The upper body of a machine vise turns on its base about this piece. Two bolts clamp the flat faces together afterwards, so the piece only has to centre the body.

- Datum: the plane where the two flat faces meet.
- Below it: a blind bore in the cast-iron base, 30 mm across and 24 deep. The piece must stay here for good.
- Above it: a blind bore in the body, 30 mm across and 18 deep. The body turns on it, and is lowered on and lifted off by hoist.
- The flat faces must always meet.
- Side load: 3 kN if the bolts are left slack.
- A little oil; no coolant reaches it.
- One per vise, 1,500 a year.

Both bores have the same nominal size, so the two ends of one turned C45 pin differ only in their fit. The lower end is ground to 30.06 mm and presses into the base. The upper end is 29.95 mm and turns freely in the body. The change lies in the last 2 mm below the joint, so no tight diameter stands above the base.

The free end is 16 mm high in an 18 mm bore. The 2 mm left over makes sure that the flat faces meet before the pin touches bottom.

The pressed end has a 2 mm long lead so that it starts straight, and the top has a 1 mm chamfer to find the bore when the body comes down on the hoist. Strength decides nothing: 3 kN over 690 mm² is about 4 MPa.

A 4 mm hole along the axis, right through, lets the air out of the base's blind bore. Pressed home without it, the pin would squeeze some 21 mm of trapped air into the narrow ring round its lead. Unless the air leaked out, it would pass 100 bar, and 100 bar on 700 mm² would push the pin back up with 7 kN.

CAD program (CadQuery, mm):

```python
"""Pivot. z = 0 is the base's top: pressed in below, free above."""

import cadquery as cq

FIT = 0.05  # running clearance, off the shaft
PIVOT_D, PIVOT_IN, PIVOT_OUT, PIVOT_PRESS = 30, 24, 16, 0.06
VENT_D = 4  # right through, lets the air out of the base's blind bore


def turned(*profile):
    """Revolves a profile of (radius, z) points about Z."""
    return cq.Workplane("XZ").polyline(profile).close().revolve(360, (0, 0), (0, 1))


tight, free = (PIVOT_D + PIVOT_PRESS) / 2, (PIVOT_D - FIT) / 2
result = turned(
    (VENT_D / 2, -PIVOT_IN),
    (tight - 1, -PIVOT_IN),
    (tight, 2 - PIVOT_IN),
    (tight, -2),
    (free, 0),
    (free, PIVOT_OUT - 1),
    (free - 1, PIVOT_OUT),
    (VENT_D / 2, PIVOT_OUT),
)
```
